Please design the pin that feels a wafer cassette's foot and passes its movement through a post to a cap at the back. Measure from the ledge on which the foot lands.

The post has a 7 mm bore, 28 deep, and from its floor a 4.2 mm hole runs on to the rear face at 41. With no cassette the pin stands 3 mm proud; under the foot it must stop flush. One foot may bring the whole 30 N.

A coil spring, 6.4 outside and 5.6 inside, stands on the bore's floor and pushes the pin out. It gives 0.36 N at 18 mm length and 0.52 N at 15. The cap's flat face rests on the rear face when the pin is out. The cap has a 4.1 mm bore, 7.5 deep, and a 1.5 mm cross pin 3 from its face.

It runs dry, in vacuum, at 15 to 60 °C. Quantity: 300 a year.

Dry sliding against metal and a light touch on the cassette both suit PEEK. The pin is turned from the tip in steps, each cut close to the collet because the stem is thin.

The head is 6.8 in diameter and 13 long, so 10 of it still guides in the 7 mm bore when the pin is out. Behind it the spring has its 18 mm.

A shoulder 5.2 in diameter runs 15 long inside the coil. It reaches the bore's floor after 18 - 15 = 3 of travel, just as the head is flush, so the spring is never crushed. On the ring between 5.2 and 4.2, 30 N makes about 4 MPa.

The 4 mm stem has 0.2 of play in its guide and reaches 7 into the cap. A 1.5 cross hole, 4 from its end, takes the cap's pin. The whole pin is 51 long, with 0.5 chamfers at both ends.

CAD program (CadQuery, mm):

```python
"""Sensing pin. Head at z = 0, under the cassette's foot; the shoulder ends its stroke, and a cross pin keeps the cap on its stem."""

import cadquery as cq

EDGE = 0.5
LEDGE_Y = 48
HEEL_REAR = 7
SENSE_STROKE = 3
SENSE_BORE, SENSE_FLOOR_Y, SENSE_HEAD_L, SENSE_SHOULDER_D, SENSE_STEM_D = 7, 20, 13, 5.2, 4
SENSE_FITTED = LEDGE_Y + SENSE_STROKE - SENSE_HEAD_L - SENSE_FLOOR_Y
CAP_GRIP = 7
CAP_PIN_D = 1.5
CAP_PIN_AT = 3
SENSE_L = LEDGE_Y + SENSE_STROKE - HEEL_REAR + CAP_GRIP

head, shoulder = (SENSE_BORE - 0.2, SENSE_HEAD_L), (SENSE_SHOULDER_D, SENSE_FITTED - SENSE_STROKE)
pin = (
    cq.Workplane("XY")
    .circle(head[0] / 2)
    .extrude(head[1])
    .faces(">Z")
    .workplane()
    .circle(shoulder[0] / 2)
    .extrude(shoulder[1])
    .faces(">Z")
    .workplane()
    .circle(SENSE_STEM_D / 2)
    .extrude(SENSE_L - head[1] - shoulder[1])
    .faces("<Z or >Z")
    .edges()
    .chamfer(EDGE)
)
cross_hole = (
    cq.Workplane("YZ", origin=(0, 0, SENSE_L - CAP_GRIP + CAP_PIN_AT))
    .circle(CAP_PIN_D / 2)
    .extrude(SENSE_STEM_D, both=True)
)

result = pin.cut(cross_hole)
```
